- Short shaft that takes drive from a mitre gear into the reducer of a robot's last axis. Distances are along the shaft, from where the two gear axes cross.
- Reducer input: face at 84.5, bore 29, outside 42, six M3 threads on a 35.5 circle.
- Ball bearing 20 x 42 x 12, from 56 to 44. Its outer ring can slide.
- Mitre gear: bore 10, from 33 to 15, with a key of 3 x 3 x 10, held by a washer and an M4 screw. Tooth force acts about 15 from the crossing, at 15 radius.
- 2 N m peak, both ways, up to 5,250 rpm.
- Greased, enclosed.
- 100 a year.

From the reducer to the gear the neighbours shrink from 42 to 10 mm, so this is a stepped shaft, turned between centres to keep the seats in line at 5,250 rpm.

The tooth force is 2 / 0.015 = about 130 N. At the step to 10 mm, 18 mm behind the teeth, it bends the shaft with 2.3 N m: 24 MPa. 42CrMo4 has ample reserve there for the keyway and the reversals.

A 3 mm pilot centres the stub in the reducer, and a 5 mm flange takes the six M3 screws. A length of 25 mm diameter between them and the bearing gives the inner ring its shoulder. The bearing seat is 20 mm with a light press, since the inner ring turns relative to the load.

The shaft ends at 15.5, half a millimetre inside the gear, so that the washer clamps the gear and not the shaft.

The model, in build123d:

```python
"""Input stub, along z. The gear axes cross at z = 0, and the brief's distances run toward -z."""

import math
from build123d import *

CLEAR = {3: 3.4, 4: 4.5, 5: 5.5, 6: 6.6, 8: 9, 10: 11, 12: 13.5, 16: 17.5}
K5 = 0.008
HUB_PLAY = 0.02
SLIP = 0.04
MIDDLE = [(0, 0)]


def polar(r, angle, at=(0, 0)):
    return at[0] + r * math.cos(math.radians(angle)), at[1] + r * math.sin(math.radians(angle))


def circle_of(count, r, start=0, at=(0, 0)):
    return [polar(r, start + 360 * k / count, at) for k in range(count)]


WAVE_25 = dict(flange=115, thick=9, circle=51, screw=4, body=90, depth=27.5, face=21, back=33.5, bore=29, shaft=35, output=76, out_circle=28.5, out_screw=4, input=42, in_circle=17.75, in_screw=3)
WAVE_25_IN = circle_of(6, WAVE_25["in_circle"])
SWING_SEAT = -118
MITRE_BORE = 10
MITRE_BACK = 33
MITRE_FRONT = 15
B6004 = (20, 42, 12)
STUB_BEARING_Z = -56


def plane(axis, level=0):
    return {"x": Plane.YZ.offset(level), "y": Plane.XZ.offset(-level), "z": Plane.XY.offset(level)}[axis]


def on(way, level=0, spot=(0, 0)):
    """The place of a piece whose own z points that way ("+x" ... "-z")."""
    flat = plane(way[1], level)
    normal = Vector(*(float(way[0] + "1") * (way[1] == a) for a in "xyz"))
    return Location(Plane(flat.from_local_coords(spot), x_dir=flat.x_dir, z_dir=normal))


def bosses(axis, spots, d, a, b, mode=Mode.ADD):
    with Locations(plane(axis, (a + b) / 2)), Locations(*spots):
        Cylinder(d / 2, abs(b - a), mode=mode)


def holes(axis, spots, d, a, b):
    bosses(axis, spots, d, a, b, Mode.SUBTRACT)


def outline(corners, r=0, lift=lambda u, v: (u, v, 0)):
    """A face from corners (u, v) or (u, v, radius)."""
    corners = [c for c, before in zip(corners, [corners[-1], *corners]) if c[:2] != before[:2]]
    points, legs = [Vector(lift(*c[:2])) for c in corners], []
    for k, (p, c) in enumerate(zip(points, corners)):
        radius = c[2] if len(c) > 2 else r
        a, b = (points[k - 1] - p).normalized(), (points[(k + 1) % len(points)] - p).normalized()
        half = math.radians(a.get_angle(b)) / 2
        legs.append((p + a * radius / math.tan(half), p + (a + b).normalized() * radius * (1 / math.sin(half) - 1), p + b * radius / math.tan(half)) if radius else (p,))
    edges = []
    for leg, following in zip(legs, legs[1:] + legs[:1]):
        if len(leg) > 1:
            edges.append(Edge.make_three_point_arc(*leg))
        edges.append(Edge.make_line(leg[-1], following[0]))
    return Face(Wire(edges))


def turned(profile, axis="z", at=(0, 0), mode=Mode.ADD):
    """Revolves corners (radius, level) or (radius, level, rounding)."""
    place = on("+" + axis, 0, at)
    revolve(place * outline(profile, lift=lambda r, h: (r, 0, h)), Axis(place.position, Plane(place).z_dir), mode=mode)


def steps(outside, inside=None, edge=0.5):
    """The profile of a turned piece from runs (diameter, from, to), in rising order, with its ends chamfered."""
    def side(runs, way):
        points = [(d / 2, z) for d, a, b in runs for z in (a, b)]
        (r0, z0), (r1, z1) = points[0], points[-1]
        return [(r0 - way * edge, z0), (r0, z0 + edge), *points[1:-1], (r1, z1 - edge), (r1 - way * edge, z1)]
    return side(outside, 1) + (side(inside, -1)[::-1] if inside else [(0, outside[-1][2]), (0, outside[0][1])])


HUB_PROUD = 0.5
MITRE_END = MITRE_FRONT + HUB_PROUD
END_TAP = 13
STUB_FOOT = SWING_SEAT + WAVE_25["back"]
INPUT_STUB = steps([(WAVE_25["bore"] - SLIP, STUB_FOOT - 3, STUB_FOOT), (WAVE_25["input"], STUB_FOOT, STUB_FOOT + 5), (25, STUB_FOOT + 5, STUB_BEARING_Z), (B6004[0] + K5, STUB_BEARING_Z, -MITRE_BACK),
                    (MITRE_BORE - HUB_PLAY, -MITRE_BACK, -MITRE_END)])
KEY_SLOT = (3, 11, 1.8)  # DIN 6885 key 3 x 3: width, length, depth in the shaft


def key_slot(z):
    with BuildSketch(Plane.YZ.offset(5 - KEY_SLOT[2])) as slot:
        with Locations((0, z)):
            SlotOverall(KEY_SLOT[1], KEY_SLOT[0], rotation=90)
    extrude(slot.sketch, amount=3, mode=Mode.SUBTRACT)


MITRE_KEY = (MITRE_FRONT + MITRE_BACK) / 2 - 1

with BuildPart() as stub:
    turned(INPUT_STUB)
    key_slot(-MITRE_KEY)
    holes("z", MIDDLE, 4, -MITRE_END - END_TAP, -MITRE_END)
    holes("z", WAVE_25_IN, CLEAR[3], STUB_FOOT, STUB_FOOT + 5)

result = stub.part
```
